- Job: a thumb throttle's steel spindle passes through the wall of a painted sheet-steel post. The bush carries it there and keeps the knob from rubbing on the wall.
- Datum: the wall's outer face.
- Wall: 3 mm thick, with a 16 mm hole.
- Spindle: 11.92 mm in diameter, with a flat along one side. It turns 40° each way.
- Knob: its hollow underside is 57 mm wide, and the floor of the hollow lies 4 mm outside the datum. Its rim lies 1 mm outside the datum and its top 23 mm.
- Throttle sensor: its turning part begins 3.5 mm inside the datum.
- Load: a thumb's push of about 50 N.
- It works damp and is never greased.
- 200 a year.

An ungreased bearing in damp air suggests plastic. Acetal slides well on steel, swells little and turns cleanly, and 200 small pieces a year don't justify a mould.

The spigot is 15.8 mm and drops into the wall's hole without pressing. It is 3 mm long, level with the inside of the wall, so it stays 0.5 mm off the sensor's turning part.

Outside, a 22 mm collar stands 3.8 mm high. The knob's floor is at 4 mm, which leaves 0.2 mm of play. A push on the knob therefore lands on the collar and not on paint, and the knob traps the bush without any fastener.

The bore is reamed to 12 mm, 0.08 mm over the spindle. Over its 6.3 mm of full bore, a centred 50 N would press with 0.7 MPa. But the thumb pushes at about half the knob's height, 12 mm outside the wall. Even if the sensor gives the spindle no support, that lever raises the pressure at the bore's outer end to about 8 MPa, far below acetal's yield of some 65 MPa.

The model, in build123d:

```python
"""Throttle bush."""

from build123d import *

POST_T = 3
SPINDLE_D = 12
BUSH_D = 16


def outline(*corners, plane=Plane.XY):
    """A face through corners (u, v) or (u, v, fillet radius)."""
    with BuildSketch(plane) as face:
        with BuildLine():
            Polyline(*[c[:2] for c in corners], close=True)
        make_face()
        for u, v, radius in (c for c in corners if len(c) == 3):
            fillet(face.vertices().sort_by_distance((u, v, 0))[0], radius)
    return face.sketch


def turned(*corners, mode=Mode.ADD):
    """Revolves the half section (r, z) about z."""
    revolve(outline(*corners, plane=Plane.XZ), Axis.Z, mode=mode)


r = SPINDLE_D / 2
with BuildPart() as bush:
    turned((r, -POST_T), (BUSH_D / 2 - 0.1, -POST_T), (BUSH_D / 2 - 0.1, 0), (11, 0), (11, 3.8), (r + 0.5, 3.8), (r, 3.3))

result = bush.part
```
